Design the fixed lower cover of a laboratory lift column, which hides guide bars, gas spring and upright while a hood slides 120 mm up and down outside it. In mm from the middle of the column's front (y back) and from the bench, it stands on a pad at height 25 that is 100 wide in front, 142 at y = 21 and 130 at its rear edge, y = 72; the upright's back is at y = 61 with M4 threads at x = ±15, height 200, and a stop collar inside reaches x = 57 at heights from 202 up. The hood's lower edge moves between heights 86 and 206, with its inner faces at y = 2.5, at x = ±68 where y = 22, and at y = 69.5; acetone, ethanol and water splash the cover, it must not feed a fire, and the yearly need is 3,000.

When the hood is up, its edge is at 206 mm and the column below would stand open. So the cover has two steps: a skirt that continues the column's outline up to 84 mm, and a narrower sleeve that goes on to 208 mm inside the hood. The skirt ends 2 mm below the lowered hood, so the hood never lands on it.

Glass-filled, flame-retardant PBT withstands the splashes; ABS would dissolve in acetone. At 3,000 a year a mould is justified. Both steps narrow upward, so the part draws off one tall core. Walls are 2.5 mm.

The draft is 0.5°. Over the sleeve's height it brings the back wall in by 1 mm, and the wall is placed so that it meets the upright just at the two screws. Tightening them doesn't bend it. Their 4.8 mm holes lie across the mould's pull and are drilled afterwards, which saves a slide. At the back the sleeve stands 5 to 6 mm inside the hood, and that leaves room for the screw heads.

The model, in FreeCAD:

```python
"""Plinth."""

import FreeCAD as App
import Part
from FreeCAD import Vector
from math import radians, tan

WALL = 2.5
PAD_TOP = 25
UPRIGHT_T = 12
UPRIGHT_Y = 55
UPRIGHT_BACK = UPRIGHT_Y + UPRIGHT_T / 2
UPRIGHT_PORTS = [(x, UPRIGHT_Y) for x in (-15, 15)]
FACE_W = 100
COLUMN_W = 144
BACK_W = 130
CREASE_Y = 22
COLUMN_D = 72
PLINTH_TOP = 84
SLEEVE_TOP = 208
PLINTH_SCREW_Z = 200


def outline(points, z, inset=0):
    """A wire at height z around convex, counterclockwise corners (x, y, r), moved in by inset."""
    corners = [Vector(x, y, z) for x, y, _ in points]
    normals = [(b - a).normalize().cross(Vector(0, 0, 1))
               for a, b in zip(corners, corners[1:] + corners[:1])]
    arcs = []
    for i, corner in enumerate(corners):
        r = points[i][2]
        n1, n2 = normals[i - 1], normals[i]
        centre = corner - (n1 + n2) * (r / (1 + n1.dot(n2)))
        middle = (n1 + n2).normalize()
        arcs.append([centre + n * (r - inset) for n in (n1, middle, n2)])
    edges = []
    for arc, following in zip(arcs, arcs[1:] + arcs[:1]):
        edges.append(Part.Arc(*arc).toShape())
        edges.append(Part.LineSegment(arc[2], following[0]).toShape())
    return Part.Wire(edges)


def both_sides(points):
    return [*points, *((-p[0], *p[1:]) for p in reversed(points))]


def slab(points, inset, z0, z1, draft=0):
    """An outline drawn up from z0 to z1, which narrows by draft on its way."""
    top_inset = inset + (z1 - z0) * tan(radians(draft))
    return Part.makeLoft([outline(points, z0, inset), outline(points, z1, top_inset)], True, True)


REAR = Vector(0, 1, 0)


def plinth_body(inset):
    column = both_sides([(FACE_W / 2, 0, 5), (COLUMN_W / 2 - 1, CREASE_Y - 1, 5), (BACK_W / 2, COLUMN_D, 5)])
    sleeve = both_sides([(47.5, 7.5, 5), (61.5, 21.5, 5), (61.5, UPRIGHT_BACK + WALL + 1.1, 5)])
    top = PLINTH_TOP - inset
    body = slab(column, inset, PAD_TOP, top, 0.5)
    if not inset:
        body = body.makeChamfer(2, [e for e in body.Edges if e.CenterOfMass.z > top - 0.01])
    return body.fuse(slab(sleeve, inset, top, SLEEVE_TOP, 0.5)).removeSplitter()


PLINTH_HOLES = [Vector(x, UPRIGHT_BACK + WALL + 0.1, PLINTH_SCREW_Z) for x, _ in UPRIGHT_PORTS]

plinth = plinth_body(0).cut(plinth_body(WALL))
for place in PLINTH_HOLES:
    plinth = plinth.cut(Part.makeCylinder(4.8 / 2, 6, place - REAR * 5, REAR))

result = plinth
Part.show(result)
```
